- Hangs under the turntable of a steered wheel module; two of them hold the pin on which the wheel pair rocks. Datum: the pin's axis and the steering axis.
- The turntable's underside, to which the piece is welded, is 71 mm above the pin.
- A bronze bush is pressed in: 75 mm outside, 40 mm long including a flange 90 mm across and 7.5 mm thick. The flange lies on the outer face, 126.8 mm from the steering axis.
- Motors fill the space within 65 mm of the steering axis. Across the pin, the wheel carrier's plates stand 180 mm to either side.
- Load: 34 kN upright through the bush at rest. When the wheels pull at their peak, this rises to 49 kN, and 15 kN along the pin may reach one piece alone.
- 96 a year.

The upright load mainly presses the lug against the turntable; it is the 15 kN push along the pin that tries to fold it over. At a 71 mm lever this makes 1.07 kN m. A root 270 mm wide and 40 mm thick has a section modulus of 72 cm³, so the stress is about 15 MPa, and the weld is long.

The thickness of 40 mm also backs the bush over its full 32.5 mm behind the flange, and leaves the inner face 86.8 mm from the steering axis, clear of the motors. From the wide root the sides taper to a boss of 60 mm radius round the bore, which saves weight and gives the rocking carrier room.

The outline is flame cut from S355. The bore, at 74.91 mm, gives the bush its press fit, with lead-ins at both mouths. The pair is welded on a setting bar so that one pin passes both.

The part in CadQuery (millimetres):

```python
"""Yoke lug."""

from math import cos, radians, sin
import cadquery as cq

CUP_PRESS = 0.09
LEAD_IN = 1
PIN_Z = 225
BUSH_D = 75
BUSH_SEAT = BUSH_D - CUP_PRESS
LUG_T = 40
BOSS_R = 60
YOKE_W = 270
TABLE_LOW = 296


def polar(radius, angle):
    return radius * cos(radians(angle)), radius * sin(radians(angle))


def bore(diameter, half):
    """A seat through a plate of thickness 2 x half, with a lead-in at each mouth."""
    r, c = diameter / 2, LEAD_IN
    return (
        cq.Workplane("XZ")
        .polyline([(0, -half), (r + c, -half), (r, c - half), (r, half - c), (r + c, half), (0, half)])
        .close()
        .revolve(360, (0, 0), (0, 1))
    )


def make_yoke_lug():
    """About the rocker pin, with the turntable at +y; z = 0 is the middle of the thickness, 106.8 mm from the steering axis."""
    top, flank = TABLE_LOW - PIN_Z, polar(BOSS_R, -55)
    return (
        cq.Workplane("XY")
        .moveTo(*flank)
        .lineTo(YOKE_W / 2, top - LUG_T)
        .lineTo(YOKE_W / 2, top)
        .lineTo(-YOKE_W / 2, top)
        .lineTo(-YOKE_W / 2, top - LUG_T)
        .lineTo(-flank[0], flank[1])
        .threePointArc((0, -BOSS_R), flank)
        .close()
        .extrude(LUG_T / 2, both=True)
        .cut(bore(BUSH_SEAT, LUG_T / 2))
    )


result = make_yoke_lug()
```
